- Purpose: take the moving end of a cable chain along with a gantry.
- Datum: the lower of two M5 screws in the gantry's outer side wall. The second is 26 mm above it. Both pass through that 7 mm wall into threads behind it and can clamp something more against its face.
- The chain's end link lies flat, facing rearward. It is fixed by two M3 screws from above, 35 mm behind the datum and 7 and 23 mm out from the wall. Its underside is 41.2 mm above the datum.
- A motor mount overhangs the screws: within 21 mm of the datum, front or rear, stay less than 42 mm above it.
- The chain's lower run passes 34 mm below the datum.
- Load: 10 N from chain, leads and tubes, reversing as the gantry moves at 400 mm/s.
- Quantity: 100 a year.

The two wall screws are there already, so the bracket shares them: a 4 mm flange goes under their heads, and an M5 x 16 still enters the threads by 5 mm. The flange is 41 mm high and stops 8 mm short of the motor mount above.

Behind the mount, where there is height, the flange runs into a deep arm with its flat top at the chain's level. Two M3 inserts there take the end link, so the chain can be unscrewed often without wearing the plastic. The link's middle is 15 mm out from the wall, so 10 N twists the flange by 150 N mm, about 1.4 MPa across its 4 mm.

The arm is an open frame that slopes down to the rear, with its underside 27 mm clear of the chain's lower run. I print it in PETG on the flange, which gives a flat face against the wall.

CAD program (CadQuery, mm):

```python
"""Y chain bracket. Screwed to the outer wall at the gantry's left end; it takes the Y chain's moving end.
The brief's datum, the lower M5 screw at the wall's face, is at (-29, 0, 192); -x points out from the wall, +y rearward, +z up."""

import cadquery as cq

BAR, BAR_LENGTH = 20, 600  # 2020 V-slot profile, slot 6
FACE, END = BAR / 2, BAR_LENGTH / 2
SIDE_X = END - FACE
Z_LOWER = 130
BEAM_Y = -5
MOUNT_HALF = 21
SKIRT_SCREWS = (192, 218)
SKIRT_OUT = 29
CHAIN_H = 15
END_HOLE = 6
END_HOLES = 8
Y_CHAIN_X = -334
Y_CHAIN_R = 45
Y_CHAIN_ENDS = (-192, 24)
PLATE_T = 3.2
Z_UNDER = Z_LOWER + FACE
Z_TABLE = Z_UNDER + PLATE_T
CLEAR = {2.2: 2.4, 2.5: 2.9, 2.9: 3.2, 3: 3.4, 5: 5.5}
INSERT = {3: 4, 5: 6}  # length of the heat-set inserts

Z_Y_BEND = Z_TABLE + CHAIN_H / 2 + Y_CHAIN_R
Z_Y_BRACKET = Z_Y_BEND + Y_CHAIN_R - CHAIN_H / 2
BRACKET_FLANGE = 4

inner, start = -SKIRT_OUT, MOUNT_HALF + 1
outer = -71

body = (
    cq.Workplane("YZ", origin=(outer, 0, 0))
    .polyline([(start, 185), (98, 185), (98, 203), (44, Z_Y_BRACKET), (start, Z_Y_BRACKET)])
    .close()
    .extrude(inner - outer)
    .edges("|X and >Y")
    .fillet(2)
    .faces("<X or >X")
    .edges()
    .chamfer(1)
)

flange = (
    cq.Workplane("YZ", origin=(inner - BRACKET_FLANGE, 0, 0))
    .polyline([(-8, 185), (start + 2, 185), (start + 2, 226), (-8, 226)])
    .close()
    .extrude(BRACKET_FLANGE)
    .edges("|X and <Y")
    .fillet(4)
)

window = (
    cq.Workplane("YZ", origin=(outer, 0, 0))
    .polyline([(37, 194), (88, 194), (88, 202), (46, 225), (37, 225)])
    .close()
    .extrude(inner - outer)
    .edges("|X and >Y")
    .fillet(2)
    .edges("|X and (<Y or >Z)")
    .fillet(3)
)

slot = (
    cq.Workplane("XY", origin=(-50, 84, 194))
    .rect(26, 36)
    .extrude(Z_Y_BRACKET - 194)
    .edges("|Z")
    .fillet(4)
)

screws = (
    cq.Workplane("YZ", origin=(inner - BRACKET_FLANGE, 0, 0))
    .pushPoints([(0, z) for z in SKIRT_SCREWS])
    .circle(CLEAR[5] / 2)
    .extrude(BRACKET_FLANGE)
)

bracket = body.union(flange).cut(window).cut(slot).cut(screws)

# insert holes for the chain's end
result = (
    bracket.faces(">Z")
    .workplane(origin=(Y_CHAIN_X + SIDE_X, Y_CHAIN_ENDS[1] + END_HOLE - BEAM_Y, Z_Y_BRACKET))
    .rarray(2 * END_HOLES, 1, 2, 1)
    .cskHole(3 + 1, 3 + 1 + 2 * 0.3, 90, depth=INSERT[3] + 2)
)
```
